A robot tool lock has an air cylinder open toward the robot's flange, and this part closes it and centres the whole unit on the robot. Heights run from the robot's face, toward the cylinder. Below zero is the flange's 80 mm H7 centring recess; above it the housing has a 105 H7 recess 3.4 mm deep, twelve M3 threads on a 95.5 mm circle, an 85 × 1.5 O-ring in a groove 89.2 mm across, and an 85 mm cylinder mouth. The piston comes to rest on the part at 4.9 mm. It must hold 7 bar with nothing behind it, since units are tested off the robot, yet only the housing may bear on the robot's face. Yearly need: 1,000.

At 7 bar the O-ring's 89.2 mm circle carries 6,249 × 0.7 = 4.4 kN, or 365 N on each of twelve M3 screws. The boss makes the middle 9.9 mm thick. The weak section is the 3.3 mm flange outside the spigot, where bending gives about 50 MPa; 7075-T6 carries that easily.

The flange is 0.1 mm thinner than its recess, so the housing meets the robot first. Countersunk screws keep their heads out of the way. The 80 mm boss enters the robot by 5 mm. Boss and 104.96 mm rim are turned in one chucking, because any offset between them shifts the tool.

On the other side, an 84.8 mm spigot 1.5 mm high backs the O-ring from inside and gives the piston its stop. The flange's face round it is turned fine for the seal, and the part is then drilled and anodised.

The part in CadQuery (millimetres):

```python
"""Cover. The cylinder's end cap, with the outer face of its flange at z = 0; it holds the air without any backing."""

import cadquery as cq

M3_HOLE = 3.4
FLAT_HEAD_D = 6.72
LEAD_IN = 0.6
EDGE = 0.3
RELIEF_D = 85
SPIGOT_D = RELIEF_D - 0.2
SPIGOT_H = 1.5
COVER_D, COVER_Z, COVER_PLAY, COVER_PCD = 105, 3.4, 0.04, 95.5
COVER_SET_BACK = 0.1  # the body bears on the robot's flange, never the cover
COVER_T = COVER_Z - COVER_SET_BACK
BOSS_D = 80
BOSS_H = 5
CLOCK = 24  # angle of the first screw
SCREWS = 12

rim, low, top = (COVER_D - COVER_PLAY) / 2, -COVER_SET_BACK - BOSS_H, COVER_T + SPIGOT_H
from_below = cq.Workplane("XY").workplane(invert=True)

cover = (
    cq.Workplane("XZ")
    .polyline([
        (0, low),
        (BOSS_D / 2 - LEAD_IN, low),
        (BOSS_D / 2, low + LEAD_IN),
        (BOSS_D / 2, 0),
        (rim, 0),
        (rim, COVER_T - LEAD_IN),
        (rim - LEAD_IN, COVER_T),
        (SPIGOT_D / 2, COVER_T),
        (SPIGOT_D / 2, top - EDGE),
        (SPIGOT_D / 2 - EDGE, top),
        (0, top),
    ])
    .close()
    .revolve(360, (0, 0), (0, 1))
    .copyWorkplane(from_below)
    .polarArray(COVER_PCD / 2, -CLOCK, 360, SCREWS)  # angles run clockwise from below
    .cskHole(M3_HOLE, FLAT_HEAD_D, 90)
)

result = cover
```
